- What it does: the driven link of a walking robot's leg. A push strip moves its tail, and its far end lifts the shin.
- Three parallel M3 pivots in one line. From the middle one, which is fixed to a plate: tail at -18.5 mm, shin at +50.8 mm.
- The plate lies 0.55 mm behind the link, and the tail sweeps across it. The push strip runs in front of the tail, on a screw fitted from behind.
- At its lowest position, a 5 mm screw head on the plate sits 11 mm to one side of the link's centreline.
- Worst load: servo stalled at the end of travel, 88 N at the tail, 1.1 N m about the middle pivot.
- Dry indoor use, no lubrication. 1,800 a year, for left and right legs alike.

The worst section is at the middle pivot, where the whole 1.1 N m bends the bar across its hole. A bar 10.5 mm wide and 6 mm thick with a 3.1 mm hole has a section modulus of 107 mm³ there, so the stress is 10 MPa. PVC yields at around 50, which makes routed PVC sheet enough. Half the width, 5.25 mm, also clears the screw head.

Only 0.55 mm separates the link from the plate, so an ordinary head on the tail screw would hit it. The tail hole is countersunk to 6.8 mm in the back face for a flush M3 head, leaving 1.85 mm of material each side. The bar is routed back up, so countersink, holes and outline come from one set-up.

The ends are round about their pivots. The outline is symmetrical about its centreline, so one piece fits both sides of the robot.

CAD program (CadQuery, mm):

```python
"""Lever link."""

import cadquery as cq

SHEET = 6
PIVOT_HOLE = 3.1
LEAD_IN = 0.3  # chamfer at the mouth of the pivot holes
COUNTERSINK = 6.8  # ISO 10642 M3, sunk in the lever's back so that it passes the plate
LINK, LINK_W, TAIL = 50.8, 10.5, 18.5

lever = (
    cq.Workplane("XY")
    .center((LINK - TAIL) / 2, 0)
    .slot2D(LINK + TAIL + LINK_W, LINK_W)
    .extrude(SHEET)
    .faces(">Z")
    .workplane(origin=(0, 0, SHEET))
    .pushPoints([(0, 0), (LINK, 0)])
    .cskHole(PIVOT_HOLE, PIVOT_HOLE + 2 * LEAD_IN, 90)
    .faces(">Z")
    .workplane(origin=(-TAIL, 0, SHEET))
    .cskHole(PIVOT_HOLE, COUNTERSINK, 90)
)

result = lever
```
